This part holds the worm gear that raises a wood moulder's slide, and hangs the lift screw with its 975 N from the machine's guide. From the screw's axis at the worm's height, the guide's face lies 112 mm behind, with four M8 threads 30 mm to each side, 16 and 72 mm below, and two 6 mm dowels between them at 44 mm below; the worm, 37.4 mm in diameter, runs front to back 42.5 mm to the left, from 38 mm before the axis to 22 behind, on a shaft in two bushes of 22 mm outside diameter. The 57.6 mm wheel rests on a 35 x 10 mm thrust bearing whose top is 20 mm below, over a 26 mm bush, and the screw's end rises 31 mm; the gears go in from above and run in grease, shut off from chips, in 1,200 machines a year.

The worm's centre distance must hold while 975 N hangs well in front of the guide. One sand casting in iron takes the bearings of both gears, and its two crossing bores are machined 42.5 mm apart.

- **Box:** 121 x 94 x 70 mm outside, with walls of about 8 mm, it encloses both gears and their grease. It is open at the top for assembly, and its rim at 35 mm clears the screw's end.
- **Corners:** the room inside has 20 mm radii. They leave metal for the lid's four M5 threads, which would break into a square corner.
- **Thrust seat:** a 36 mm recess in the floor keeps the bearing over the screw's bush.
- **Neck:** 26 mm wide, it leaves room for the bolts on both sides. It is 35 mm high at the box and deepens toward the foot as the bending grows. Near the box the stress is 975 x 50 / (26 x 35² / 6) = 9 N/mm².
- **Foot:** 84 x 88 mm and 16 mm thick, machined down to 12 mm under the bolt heads.

The model, in CadQuery:

```python
"""Gear carrier."""

import math
import cadquery as cq

PITCH = {4: 0.7, 5: 0.8, 6: 1, 8: 1.25, 10: 1.5, 12: 1.75}  # coarse threads
CLEARANCE = {4: 4.5, 5: 5.5, 6: 6.6, 8: 9, 10: 11, 12: 13.5}  # ISO 273 holes
DRAFT, POCKET_DRAFT, CAST_STOCK, CAST_R = 1, 1.5, 3, 4
CHEEK_Y = 132
LID_TAPPED = 10
CENTRES = 42.5
SCREW_Y = 20
BOX_X, BOX_Y, BOX_Z, BOX_WALL = (-78, 43), (-52, 42), (-35, 35), 8  # gear carrier, about the wheel's centre
BUSH_Y = (-57, 47)
BUSH_Z = -55
THRUST_Z = -30
CARRIER_BOLTS, CARRIER_DOWELS, DOWEL_D, DOWEL_L = [(x, z) for x in (-30, 30) for z in (-16, -72)], [(-30, -44), (30, -44)], 6, 24
CARRIER_FOOT, CARRIER_W, CARRIER_H, CARRIER_NECK, BOLT_SEAT = 12, 84, 88, 26, (16, 28, 6)
WORM_BUSH, SCREW_BUSH, WORM_BOSS, THRUST_SEAT = (16, 22, 16), (20, 26, 25), 36, 36
LID_SCREWS = [(x, y) for x in (BOX_X[0] + 8.5, BOX_X[1] - 8.5) for y in (BOX_Y[0] + 8.5, BOX_Y[1] - 8.5)]


def core_d(d):
    """The tap drill of a coarse thread."""
    return round(d - PITCH[d] + 0.01, 1)


def rectangle(u, v, r=0):
    return [(u[0], v[0], r), (u[1], v[0], r), (u[1], v[1], r), (u[0], v[1], r)]


def sketch(outline):
    """A face through corners (u, v), or (u, v, radius)."""
    points = [p[:2] for p in outline]
    face = cq.Sketch().polygon(points + points[:1])
    for u, v, r in (p for p in outline if len(p) == 3 and p[2]):
        face = face.reset().vertices(cq.selectors.NearestToPointSelector((u, v, 0))).fillet(r)
    return face.reset()


def lean(depth, draft=DRAFT):
    return depth * math.tan(math.radians(draft))


CARRIER_SEAT = CHEEK_Y - SCREW_Y


def gear_room():
    (x0, x1), (y0, y1), (z0, z1), t = BOX_X, BOX_Y, BOX_Z, BOX_WALL
    top = z1 + CAST_STOCK
    return (
        cq.Workplane("XY", origin=(0, 0, top))
        .placeSketch(sketch(rectangle((x0 + t, x1 - t), (y0 + t, y1 - t), 20)))
        .extrude(z0 + t - top, taper=POCKET_DRAFT)
        .faces("<Z").edges().fillet(3)
    )


def carrier_casting():
    """Parted at the worm's axis: an open, cored box on a neck and a foot."""
    (x0, x1), (y0, y1), (z0, z1), s = BOX_X, BOX_Y, BOX_Z, CAST_STOCK
    neck, foot, front, back, r = CARRIER_NECK / 2, CARRIER_W / 2, CARRIER_SEAT - CARRIER_FOOT - 4, CARRIER_SEAT + s + 1, WORM_BOSS / 2
    half = [(neck, y1, CAST_R), (neck, front, CAST_R), (foot, front, 4), (foot, back, 3)]
    outline = [(x0, y1, 9), (x0, y0, 9), (x1, y0, 9), (x1, y1, 9), *half, *[(-p[0], *p[1:]) for p in half[::-1]]]
    lower = cq.Workplane("XY").placeSketch(sketch(outline)).extrude(-CARRIER_H, taper=DRAFT)
    below = (
        cq.Workplane("YZ", origin=(x0, 0, 0))
        .placeSketch(sketch([(y0, z0), (y1 + 8, z0, 12), (front - 6, -CARRIER_H), (y0, -CARRIER_H)]))
        .extrude(x1 - x0)
    )
    upper = cq.Workplane("XY").placeSketch(sketch(rectangle(BOX_X, BOX_Y, 9))).extrude(z1 + s, taper=DRAFT)

    # a cast radius at the foot of the drafted wall, on the neck
    blend = (
        cq.Workplane("YZ", origin=(-neck + 0.1, 0, 0))
        .placeSketch(sketch([(y1 - 1, -1), (y1 + 6, 0), (y1, 0, 3), (y1 - lean(6), 6)]))
        .extrude(CARRIER_NECK - 0.2)
    )
    screw_boss = (
        cq.Workplane("XZ")
        .placeSketch(sketch([(0, z0 + 1), (28, z0 + 1), (28, z0), (23, z0, CAST_R), (22, BUSH_Z - s), (0, BUSH_Z - s)]))
        .revolve(360, (0, 0), (0, 1))
    )
    bosses = [(0, BUSH_Y[0] - s - 0.5), (r, BUSH_Y[0] - s), (r, y0 + 0.5, CAST_R), (r + 5, y0 + 0.5),
              (r + 5, y1 - 0.5), (r, y1 - 0.5, CAST_R), (r, BUSH_Y[1] + s), (0, BUSH_Y[1] + s + 0.5)]
    worm_bosses = (  # for the worm's bushes
        cq.Workplane("XY", origin=(-CENTRES, 0, 0))
        .placeSketch(sketch(bosses))
        .revolve(360, (0, 0), (0, 1))
    )
    return lower.cut(below).union(upper).union(blend).union(screw_boss).union(worm_bosses).cut(gear_room())


(x0, x1), seat, (inner, high, r) = BOX_X, CARRIER_SEAT - CARRIER_FOOT, BOLT_SEAT

machined = cq.Workplane("XY", origin=(x0 - 1, BUSH_Y[0], -CARRIER_H)).box(
    x1 - x0 + 2, CARRIER_SEAT - BUSH_Y[0], BOX_Z[1] + CARRIER_H, centered=False
)
carrier = (
    carrier_casting()
    .intersect(machined)
    .cut(cq.Workplane("XZ", origin=(-CENTRES, BUSH_Y[1], 0)).circle(WORM_BOSS / 2 + 1).extrude(-2 * CAST_STOCK))
    .cut(cq.Workplane("XY", origin=(0, 0, BUSH_Z)).circle(25).extrude(-CAST_STOCK))
    .cut(cq.Workplane("XZ", origin=(-CENTRES, BUSH_Y[1], 0)).circle(WORM_BUSH[1] / 2).extrude(BUSH_Y[1] - BUSH_Y[0]))
    .cut(cq.Workplane("XY", origin=(0, 0, BUSH_Z)).circle(SCREW_BUSH[1] / 2).extrude(-BUSH_Z))
    .cut(cq.Workplane("XY", origin=(0, 0, THRUST_Z)).circle(THRUST_SEAT / 2).extrude(10))
)

for s in (-1, 1):
    corner = sketch([(s * inner, seat, r), (s * CARRIER_W, seat), (s * CARRIER_W, seat - 3 * r), (s * inner, seat - 3 * r)])
    for z, deep in ((0, -high), (-CARRIER_H, high)):  # seats of the bolts' heads
        carrier = carrier.cut(cq.Workplane("XY", origin=(0, 0, z)).placeSketch(corner).extrude(deep))

back = cq.Workplane("XZ", origin=(0, CARRIER_SEAT, 0))
carrier = (
    carrier
    .cut(back.pushPoints(CARRIER_BOLTS).circle(CLEARANCE[8] / 2).extrude(CARRIER_FOOT))
    .cut(
        cq.Workplane("XZ", origin=(0, CARRIER_SEAT, 0))
        .pushPoints(CARRIER_DOWELS).circle(DOWEL_D / 2).extrude(DOWEL_L)
    )
    # blind threads, drilled three pitches deeper
    .copyWorkplane(cq.Workplane("XY", origin=(0, 0, BOX_Z[1])))
    .pushPoints(LID_SCREWS)
    .cboreHole(core_d(5), 5, LID_TAPPED, LID_TAPPED + 3 * PITCH[5])
)

result = carrier
```
